- Insulating backbone of a 600 V switchgear section: it holds three upright tubes and three horizontal bars through a 42 kA fault.
- Datum: middle of its front face; x across, y up, depth rearward (mm).
- Tubes: 19.05 diameter, 1,960 long, at x -101.6, 0, 101.6; rear at depth 34.3. Fault load 16.7 kN/m sideways.
- Bars: 101.6 x 6.35, front at depth 47, at y 165.1, 0, -165.1. Fault load 5.2 kN each, up or down.
- Left tube joins top bar, middle joins middle, right joins bottom, through copper blocks 31.75 x 70.
- Forks grip the tubes from the front in twelve rows, 165.1 apart.
- Rails: at depth 14, beyond x ±210 and y ±414; screws at x ±220, y ±472 and ±962.
- Front covers: screws at x ±50.8, six rows 330.2 apart.
- Side braces: rear screws at x ±136, y ±82.55 and ±330.2, depth 15.
- Joint flaps on the front covers: their rivets' ends, 5.8 across, reach depth 3.5 at (-72.1, 202.6), (29.5, 37.5) and (72.1, -127.6).
- Splice covers, beside the braces: end at y ±412 and reach depth 14 at x ±148.
- 50.8 over surfaces between phases; 105 °C. 2,000 a year.

Insulation and structure are one piece here, compression-moulded in glass-polyester SMC, which stays stiff at 105 °C. The general wall is 4 mm.

- **Tubes:** each lies in a channel 21.2 mm wide with an 8 mm floor, which also parts it from the bars behind. Eighteen webs, 4.8 mm thick and 45 mm deep, tie the channels together against the sideways blow.
- **Bars:** each has a recess with 0.5 mm of play between walls 256 mm long. 5,200 N on 256 x 6.35 mm is 3.2 MPa. Local peaks at the roots are still to be tested. The walls' tops slant to lead the bar in.
- **Joints:** a 36 x 76 mm window at each crossing lets the copper block reach its bar, so no plastic is clamped.
- **Forks:** pockets 44 mm wide leave 101.6 - 44 = 57.6 mm of surface between phases.
- **Wings:** four reach back to the rails and leave the middle open for the bars. Their screw holes are upright slots, so the support finds its height on the bars before it is tightened.

CAD program (CadQuery, mm):

```python
"""Bus support. One moulding: a webbed face with a channel for each tube, a recess for each horizontal bar, and four wings.

The origin is the middle of the front face, y points up and z forward, so a depth is -z.
Constants that end in _Y are depths from the section's front, where the support's face lies at SUPPORT_Y.
"""

from math import radians, tan
import cadquery as cq

WIDTH = 508
HEIGHT = 2286
MID = HEIGHT / 2
WIREWAY = 152.4  # height of the top and bottom wireways
PITCH, SPACES = 165.1, 12
ROWS = [WIREWAY + PITCH * (k + 0.5) for k in range(SPACES)]  # where a unit can plug in
PILOT_PLASTIC = 4.2  # 0.87 of the thread, so that glass polyester doesn't split
WINDOW_HEIGHT = 828
RAIL_REAR_Y = 279
PHASE_PITCH = 101.6
COLUMNS = [PHASE_PITCH * k for k in (-1, 0, 1)]
BETWEEN = (-PHASE_PITCH / 2, PHASE_PITCH / 2)
CROSSINGS = [(PHASE_PITCH * k, -PITCH * k) for k in (-1, 0, 1)]  # L1 top left to L3 bottom right
BAR_WIDTH = 101.6
BAR_Y = 312
TUBE_D = 19.05
TUBE_LENGTH = 1960
SPACER_T = 12.7
TUBE_Y = BAR_Y - SPACER_T - TUBE_D / 2
SUPPORT_Y, SUPPORT_WALL, SUPPORT_HALF = 265, 4, 146
SUPPORT_LENGTH = SPACES * PITCH + 40  # twelve steps, and 20 more at either end
DRAFT, RIB_DRAFT, PIN_DRAFT = 1.5, 1, 0.6
CHANNEL_DEPTH = TUBE_Y + TUBE_D / 2 - SUPPORT_Y
CHANNEL, CHANNEL_FLOOR, CHANNEL_R = (21.2, TUBE_LENGTH + 12), 8, 3.5
STAB_POCKET, JOINT_POCKET, JOINT_WINDOW = (44, 52), (36, PITCH), (36, 76)
SEAT_DEPTH = BAR_Y - SUPPORT_Y
COMB_T, COMB_LENGTH = 7, 3.5 * PITCH  # two rear ribs, on which the horizontal bars lie
RECESS = BAR_WIDTH + 0.5  # between two walls that take a short circuit's 10 kN/m on the bar's edges
RECESS_LEAD, RECESS_LEAD_ANGLE = 4.5, 20  # the walls' tops lead the bar in
WEB_T, WEB_DEPTH, WEB_RISE, WEB_HALF = 4.8, 45, 45, 128  # rear webs round the channels take a short circuit's 17 kN/m on the tubes
BOSS_D, BOSS_DEPTH, BOSS_FLOOR = 11.5, 15, 2.4
RIVET_ROOM = 8  # behind a flap's rivet
WING_DEPTH = RAIL_REAR_Y - SUPPORT_Y - SUPPORT_WALL
WING = [(147, 28), (162, 28), (180, 18), (194, 18), (208, WING_DEPTH), (232, WING_DEPTH)]  # x and depth of its face
WING_START, WING_BLEND = WINDOW_HEIGHT / 2, 12
WING_RIBS, WING_RIB_T, WING_SCREW_X, WING_BOSS, WING_HOLE, WING_PROUD = (472, 687, 962), 3, 220, 14, 6.5, 10
WING_SLOTS = (8.5, 9.5)  # inner and outer: each support finds its height on the bars before its screws are tightened
WING_DAM = WING_START + 4  # a low rib that laps the splice cover's end wall
BRACE_X = (142.6, 147)
BRACE_SCREW_X, BRACE_SCREW_RISE = 136, [PITCH * k for k in (-2, -0.5, 0.5, 2)]
TOOTH_RISE = [PITCH * k for k in (-1.5, -0.5, 0.5, 1.5)]
TOOTH_HEIGHT = 12
BUS_COVER_LENGTH = 4 * PITCH
BUS_COVER_SCREWS = [(x, y) for x in BETWEEN for y in (-PITCH, PITCH)]
BUS_COVER_RISE = (-BUS_COVER_LENGTH, 0, BUS_COVER_LENGTH)
FLAP_EAR = (29.5, 37.5)
FLAP_SIDES = (1, 1, -1)  # the side of each flap's ear
FLAP_RIVETS = [(x + side * FLAP_EAR[0], y + FLAP_EAR[1]) for (x, y), side in zip(CROSSINGS, FLAP_SIDES)]


def at_y(y):
    """Workplane (x, z) that extrudes downward, toward -y."""
    return cq.Workplane("XZ", origin=(0, y, 0))


def at_z(z):
    """Workplane (x, y) that extrudes forward, toward +z."""
    return cq.Workplane("XY", origin=(0, 0, z))


def folded(section, t, points, r):
    """Section of a bent sheet whose middle runs through the points; r is the inside radius of its bends."""
    points = [cq.Vector(*p) for p in points]
    section = section.moveTo(points[0].x, points[0].y)
    for path in (points, points[::-1]):  # out along one side, back along the other
        ways = [(b - a).normalized() for a, b in zip(path, path[1:])]
        lefts = [cq.Vector(-way.y, way.x) * (t / 2) for way in ways]
        first, last = path[0] + lefts[0], path[-1] + lefts[-1]
        section = section.lineTo(first.x, first.y)
        for k, corner in enumerate(path[1:-1]):
            half = ways[k].getAngle(ways[k + 1]) / 2
            setback = (r + t / 2) * tan(half)
            start = corner - ways[k] * setback + lefts[k]
            crown = corner + (ways[k + 1] - ways[k]).normalized() * (setback * tan(half / 2))
            middle = crown + (lefts[k] + lefts[k + 1]).normalized() * (t / 2)
            end = corner + ways[k + 1] * setback + lefts[k + 1]
            section = section.lineTo(start.x, start.y).threePointArc((middle.x, middle.y), (end.x, end.y))
        section = section.lineTo(last.x, last.y)
    return section.close()


WING_MIDDLE = [(x, -depth - SUPPORT_WALL / 2) for x, depth in WING]
COVER_BOSSES = [(x, rise + y) for rise in BUS_COVER_RISE for x, y in BUS_COVER_SCREWS]
BRACE_SCREWS = [(side * BRACE_SCREW_X, y) for side in (-1, 1) for y in BRACE_SCREW_RISE]


def support_wing():
    """The upper right of the support's four fluted wings, with its side wall, ribs and screw bosses."""
    w, end, length = SUPPORT_WALL, SUPPORT_LENGTH / 2, SUPPORT_LENGTH / 2 - WING_START
    (root, depth), edge = WING[0], WING[-1][0]
    screws = [(WING_SCREW_X, y) for y in WING_RIBS]
    rib_start = SUPPORT_HALF - w / 2
    rib_x, rib_length = (rib_start + WING_SCREW_X) / 2, WING_SCREW_X - rib_start

    ribs = at_z(0).pushPoints([(rib_x, y) for y in WING_RIBS]).rect(rib_length, WING_RIB_T).extrude(-depth - w, taper=-RIB_DRAFT)
    bosses = at_z(WING_PROUD).pushPoints(screws).circle(WING_BOSS / 2).extrude(-WING_PROUD - depth, taper=-DRAFT)
    dam = (
        at_z(-WING_DEPTH)
        .pushPoints([(rib_x, WING_DAM)])
        .rect(rib_length, WING_RIB_T)
        .extrude(WING_DEPTH - depth - w, taper=-RIB_DRAFT)
    )
    behind = (
        at_y(end)
        .polyline([(0, WING_MIDDLE[0][1]), *WING_MIDDLE[1:], (edge, -SEAT_DEPTH), (0, -SEAT_DEPTH)])
        .close()
        .extrude(length)
    )
    sheet = folded(at_y(end), w, [(root - w / 2, WING_MIDDLE[0][1]), *WING_MIDDLE[1:]], WING_BLEND).extrude(length)
    wall = (
        at_y(end)
        .polyline([(SUPPORT_HALF, 0), (root, -depth), (root, -depth - w), (root - w, -depth - w), (SUPPORT_HALF - w, 0)])
        .close()
        .extrude(length)
    )
    wing = ribs.union(bosses).union(dam).cut(behind).union(sheet).union(wall)

    hole_depth = WING_PROUD + WING_DEPTH + w
    narrowing = 2 * hole_depth * tan(radians(PIN_DRAFT))
    wing = wing.cut(at_z(WING_PROUD).pushPoints([screws[1]]).circle(WING_HOLE / 2).extrude(-hole_depth, taper=PIN_DRAFT))
    for (x, y), slot in zip(screws[::2], WING_SLOTS):
        wing = wing.cut(
            cq.Workplane("XY", origin=(x, y, WING_PROUD))
            .slot2D(slot, WING_HOLE, 90)
            .workplane(offset=-hole_depth)
            .slot2D(slot - narrowing, WING_HOLE - narrowing, 90)
            .loft(ruled=True)
        )
    return wing


def channel(crossing, depth, wall=0):
    """A tube's channel, widened at every stab row and at its crossing: its room, or with a wall its outside."""
    x, crossing_y = crossing
    body = at_z(0)
    for (width, length), ys in ((CHANNEL, [0]), (STAB_POCKET, [z - MID for z in ROWS]), (JOINT_POCKET, [crossing_y])):
        body = (
            body.pushPoints([(x, y) for y in ys])
            .rect(width + 2 * wall, length + 2 * wall)
            .extrude(-depth, taper=DRAFT)
        )
    return body


def support_webs():
    """A pair at each unit step, where the tubes bear: across the backs of all three channels, and on to the wings."""
    rises = [PITCH * k + way * WEB_RISE for k in range(-SPACES // 2, SPACES // 2 + 1) for way in (-1, 1)][1:-1]
    rises = [y for y in rises if abs(y) > TOOTH_RISE[-1]]  # at the bars, the walls of their recesses take the webs' place
    return (
        at_z(0)
        .pushPoints([(0, y) for y in rises if abs(y) <= WING_START])
        .rect(2 * WEB_HALF, WEB_T)
        .extrude(-WEB_DEPTH, taper=PIN_DRAFT)
        .pushPoints([(0, y) for y in rises if abs(y) > WING_START])
        .rect(2 * (SUPPORT_HALF - SUPPORT_WALL / 4), WEB_T)
        .extrude(-WEB_DEPTH, taper=PIN_DRAFT)
    )


def bar_recesses():
    """Each bar lies on two combs, with a wall along both its edges; the combs' teeth and a buttress behind each tube back the walls."""
    depth, bars = SEAT_DEPTH + TOOTH_HEIGHT, [(0, y) for _, y in CROSSINGS]
    rise = (RECESS + COMB_T) / 2 - SEAT_DEPTH * tan(radians(PIN_DRAFT))
    ribs = (
        at_z(0)
        .pushPoints([(0, y + way * rise) for _, y in bars for way in (-1, 1)])
        .rect(2 * WEB_HALF, COMB_T)
        .extrude(-depth, taper=PIN_DRAFT)
        .pushPoints([(x, y) for x in (*BETWEEN, *COLUMNS) for y in TOOTH_RISE])
        .rect(COMB_T, PITCH - 2 * rise)
        .extrude(-depth, taper=PIN_DRAFT)
        .pushPoints([(x, 0) for x in BETWEEN])
        .rect(COMB_T, COMB_LENGTH)
        .extrude(-SEAT_DEPTH, taper=PIN_DRAFT)
    )
    lead = at_z(RECESS_LEAD - depth).pushPoints(bars).rect(WIDTH, RECESS).extrude(-RECESS_LEAD, taper=-RECESS_LEAD_ANGLE)
    return ribs.cut(lead)


w, floor = SUPPORT_WALL, CHANNEL_DEPTH + CHANNEL_FLOOR
support = (
    at_z(0)
    .rect(2 * BRACE_X[0], SUPPORT_LENGTH)
    .extrude(-w, taper=DRAFT)
    .union(bar_recesses())
    .union(support_webs())
    # bosses: the bus covers are screwed on from the front, the braces from the rear
    .pushPoints(COVER_BOSSES + BRACE_SCREWS)
    .circle(BOSS_D / 2)
    .extrude(-BOSS_DEPTH, taper=RIB_DRAFT)
    .cut(at_z(0).pushPoints(COVER_BOSSES).circle(PILOT_PLASTIC / 2).extrude(BOSS_FLOOR - BOSS_DEPTH))
    .cut(at_z(-BOSS_DEPTH).pushPoints(BRACE_SCREWS).circle(PILOT_PLASTIC / 2).extrude(BOSS_DEPTH - BOSS_FLOOR))
    .cut(at_z(0).pushPoints(FLAP_RIVETS).circle(RIVET_ROOM / 2).extrude(-w))
)

upper = support_wing()
right_wings = [upper, upper.mirror("XZ")]
for wing in [*right_wings, *[wing.mirror("YZ") for wing in right_wings]]:
    support = support.union(wing)

# the channels, each open to the rear at its crossing, where the spacer passes
for crossing in CROSSINGS:
    room = channel(crossing, CHANNEL_DEPTH).faces("<Z").edges().fillet(CHANNEL_R)
    window = at_z(0).pushPoints([crossing]).rect(*JOINT_WINDOW).extrude(-floor, taper=DRAFT)
    support = support.union(channel(crossing, floor, w)).cut(room.union(window))

result = support
```
